- Wets a mop roller evenly with water and neutral detergent.
- Datum: the roller's axis at mid-length. The roller is 60 mm thick and 320 mm long.
- The water must fall along a line 27 mm ahead of the axis. There, a steel plate lies 37 mm above the axis and a plastic hood 29.5 mm above it. The hood can be pierced where needed.
- Supply: a silicone tube of 4 mm bore, from straight above, 145 mm to the left of the middle. It ends 52 mm above the axis.
- Flow 30 to 150 mL/min, through a strainer of 0.25 mm mesh.
- The plate can have a hole at the inlet.
- Two P-clips, 10 mm wide with a 0.8 mm band, are screwed under the plate and hold the bar 102 mm to the left and right of the middle.
- 3,000 a year.

Only 7.5 mm lies between plate and hood, which suits a thin tube better than a moulded channel. I use 5 × 0.5 mm stainless tube. Detergent does not rust it, and its end pushes straight into the 4 mm hose.

The tube runs 290 mm along the roller and turns up at the inlet in one bend of 12.5 mm radius. It ends 62 mm above the axis, so the hose grips 10 mm of it. The far end stays open for a rubber cap, and can be flushed.

Eight holes of 0.7 mm, 34 mm apart, point down. Together they open 8 × 0.385 = 3.1 mm², a quarter of the tube's 12.6 mm² bore. The pressure therefore hardly falls along the bar, and with all eight running, the last hole gets about as much as the first. Each hole is nearly three times the strainer's mesh.

A steady 30 mL/min, though, would not wet the roller evenly. Eight running holes then need only about 27 Pa (0.16 m/s, flow coefficient 0.7), while surface tension holds each one shut up to 4 × 0.03 N/m / 0.7 mm = 170 Pa, even with detergent. A few holes would run and the rest stay shut. At 150 mL/min they need 25 times as much, about 670 Pa, and all eight open. So I ask the designer of the pump's control to run it always at 150 mL/min, in bursts: for 30 mL/min, 1 s in every 5 s. At 300 rpm the roller turns five times in each burst, and is wetted all round. The solenoid valve ahead of the pump must open and shut with it: the tank stands some 270 mm above the holes, and that head of 2.7 kPa could push water on through the resting pump.

The part in build123d (millimetres):

```python
"""Drip bar. The origin lies on the floor; the roller's axis at mid-length is at (0, 172, 30). +x is left, -y ahead, +z up."""

import math
from build123d import *

ROLLER_D = 60
HOOD_TOP = 37
DRIP_Y = 145
DRIP_L = 290
DRIP_D = 5
DRIP_TOP = 92
DRIP_HOLES = 8
DRIP_PITCH = 34
DRIP_WALL, DRIP_BEND, DRIP_HOLE = 0.5, 12.5, 0.7


def tan(angle):
    return math.tan(math.radians(angle))


def rod(place, d, z0, z1, draft=0):
    """A round bar along a place's z axis, d across at z0, which narrows by draft toward z1."""
    start = Plane(place * Location((0, 0, z0), (0 if z1 > z0 else 180, 0, 0)))
    length = abs(z1 - z0)
    return Solid.make_cone(d / 2, d / 2 - length * tan(draft), length, start) if draft else Solid.make_cylinder(d / 2, length, start)


def hose(path, bore, d):
    with BuildPart() as tube:
        with BuildSketch(Plane(path @ 0, z_dir=path % 0)):
            Circle(d / 2)
            Circle(bore / 2, mode=Mode.SUBTRACT)
        sweep(path=path)
    return tube.part


def route(points, r):
    """A path through points, with its corners rounded."""
    with BuildLine() as line:
        FilletPolyline(*points, radius=r)
    return line.wire()


ROLLER_Z = ROLLER_D / 2
WEB_UNDER = ROLLER_Z + HOOD_TOP
DRIP_Z = WEB_UNDER - DRIP_D / 2 - 0.8
DRIP_INLET = (DRIP_L / 2, DRIP_Y)


def drip_holes():
    return [(k - (DRIP_HOLES - 1) / 2) * DRIP_PITCH for k in range(DRIP_HOLES)]


path = route([(-DRIP_L / 2, DRIP_Y, DRIP_Z), (*DRIP_INLET, DRIP_Z), (*DRIP_INLET, DRIP_TOP)], DRIP_BEND)
with BuildPart() as bar:
    add(hose(path, DRIP_D - 2 * DRIP_WALL, DRIP_D))
    add([rod(Pos(x, DRIP_Y, DRIP_Z), DRIP_HOLE, 0, -DRIP_D) for x in drip_holes()], mode=Mode.SUBTRACT)

result = bar.part
```
